This is the bottom plate of a robot's crosswise beam, which slides 600 mm over four guide blocks. Measure x from its front end, y from its centre line and z from the rail seat, which faces down.

- **Rails below:** 20 wide, at y = ±48, x = 2 to 978, M5 every 60 from x = 10. The +y rail lies against a welded strip at y = 58.
- **Hood on top:** welded, 150 wide, 920 long.
- **Rack on top:** seat at z = 9, back at y = −100, x = 190 to 980. Eight M5 at y = −108, every 100 from x = 234.7; 6 mm dowels at x = 284.7 and 884.7.
- **Stops below, y = 0:** M8 at x = 20, 52, 934, 966; 8 mm dowels at x = 36 and 950.

At rest, one block loads its rail with 2.6 kN. Keep it light. 120 a year.

Rails and rack need true seats, but welding the hood on pulls any plate out of flat. So I start with 10 mm S235, laser-cut, and finish it late. It is welded and stress relieved, then the seats are ground 0.5 mm deep, and all holes are drilled from those seats.

The ground strips are 2 mm wider than the rails on their free sides, so the rails never sit on an edge. Under rails and rack 9.5 mm of steel remains, nearly two diameters of thread for an M5. The rack's screws use all of it. The rails' M5 × 16 screws reach 7 mm in, 1.4 diameters, which is still enough in steel.

The plate is 150 mm wide at the front, like the hood. From x = 185 it widens to y = −118 as a ledge for the rack, so the extra width exists only where the rack lies. The plate runs 60 mm past the hood to carry the rails' ends. Three slots of 150 × 56 mm along the middle, clear of both rails, take out 1.8 kg.

The model, in CadQuery:

```python
"""Cross sole."""

import cadquery as cq

PRESS = 0.02
CROSS_RANGE = (-200, 400)  # stroke 600
GUIDE_20_W, GUIDE_20_SCREW = 20, 5  # HGR20 with HGW20CC
RAIL_PITCH = 60
SEAT_DEPTH, SEAT_EDGE = 0.5, 2  # weldments are stress relieved and straightened, then ground where rails and racks lie, and this much wider
PINION_TEETH, PINION_LEAD = 24, 160
RACK_PITCH = PINION_LEAD / PINION_TEETH
CROSS_RACK_L = 790
RACK_HOLE_PITCH = 100
RACK_HOLE_IN = 8
RACK_DOWEL, RACK_DOWEL_IN = (6, 28), 95  # the rack has no shoulder: it is clocked to the rails and pinned
BUMPER_L = 40
CROSS_RAIL_Y = 48
CROSS_STOP_X = -12
CROSS_RACK_Y, CROSS_RACK_START = -100, -37 * RACK_PITCH
CROSS_DRIVE_X = 128
STOP_BLOCK = (70, 28, 27)
STOP_SCREWS = (-26, -58)
STOP_DOWEL = (8, 30)
OVERTRAVEL = 40  # from the end of a range to the bumper: room to brake from full speed
CROSS_X = -605
CROSS_L = 980
CROSS_W = 150
SOLE_T, LEDGE_X, LEDGE_Y = 10, 185, -118
SOLE_Z = (-SEAT_DEPTH, SOLE_T - SEAT_DEPTH)  # z = 0 is the rails' seat
RACK_SEAT_Z = SOLE_Z[1] - SEAT_DEPTH
SOLE_WINDOWS, SOLE_WINDOW = (180, 460, 740), (150, 56)
CROSS_RAIL_X, CROSS_RAIL_L = 2, 976
CROSS_RACK_X = CROSS_DRIVE_X - CROSS_RACK_START - CROSS_X  # the rack runs from here towards -x
STOP_GAP = BUMPER_L + OVERTRAVEL
CROSS_DOGS = [(CROSS_STOP_X - CROSS_X - run - way * (STOP_BLOCK[0] / 2 + STOP_GAP), way) for way, run in zip((1, -1), CROSS_RANGE[::-1])]


def spaced(length, pitch):
    """As many places as fit at that pitch, centred on the length."""
    count = int((length - 1) // pitch) + 1
    return [(length - (count - 1) * pitch) / 2 + k * pitch for k in range(count)]


def block(xs, ys, zs):
    size = [max(span) - min(span) for span in (xs, ys, zs)]
    return cq.Workplane("XY", origin=(min(xs), min(ys), min(zs))).box(*size, centered=False)


rail_holes = [(CROSS_RAIL_X + x, side * CROSS_RAIL_Y) for side in (-1, 1) for x in spaced(CROSS_RAIL_L, RAIL_PITCH)]
rack_holes = [(CROSS_RACK_X - x, CROSS_RACK_Y - RACK_HOLE_IN) for x in spaced(CROSS_RACK_L, RACK_HOLE_PITCH)]
rack_dowels = [(CROSS_RACK_X - x, CROSS_RACK_Y - RACK_HOLE_IN) for x in (RACK_DOWEL_IN, CROSS_RACK_L - RACK_DOWEL_IN)]
stop_holes = [(x + way * screw, 0) for x, way in CROSS_DOGS for screw in STOP_SCREWS]
stop_dowels = [(x + way * sum(STOP_SCREWS) / 2, 0) for x, way in CROSS_DOGS]

CROSS_DATUM_Y = CROSS_RAIL_Y + GUIDE_20_W / 2
RAIL_SEATS = [(-CROSS_DATUM_Y - SEAT_EDGE, GUIDE_20_W + SEAT_EDGE - CROSS_DATUM_Y), (CROSS_DATUM_Y - GUIDE_20_W - SEAT_EDGE, CROSS_DATUM_Y)]
RACK_SEAT = (LEDGE_Y, CROSS_RACK_Y + SEAT_EDGE)

half = CROSS_W / 2
sole = (
    cq.Workplane("XY", origin=(0, 0, SOLE_Z[0]))
    .polyline([(0, -half), (LEDGE_X, -half), (LEDGE_X, LEDGE_Y), (CROSS_L, LEDGE_Y), (CROSS_L, half), (0, half)])
    .close()
    .pushPoints([(x, 0) for x in SOLE_WINDOWS])
    .slot2D(*SOLE_WINDOW)
    .extrude(SOLE_T)
)
for seat in RAIL_SEATS:
    sole = sole.cut(block((0, CROSS_L), seat, (SOLE_Z[0], 0)))
sole = sole.cut(block((LEDGE_X, CROSS_L), RACK_SEAT, (RACK_SEAT_Z, SOLE_Z[1])))
sole = (
    sole.copyWorkplane(cq.Workplane("XY", origin=(0, 0, SOLE_Z[1])))
    .pushPoints(rail_holes).hole(GUIDE_20_SCREW)
    .pushPoints(rack_holes).hole(5)
    .pushPoints(rack_dowels).hole(RACK_DOWEL[0] - PRESS)
    .pushPoints(stop_holes).hole(8)
    .pushPoints(stop_dowels).hole(STOP_DOWEL[0] - PRESS)
)

result = sole
```
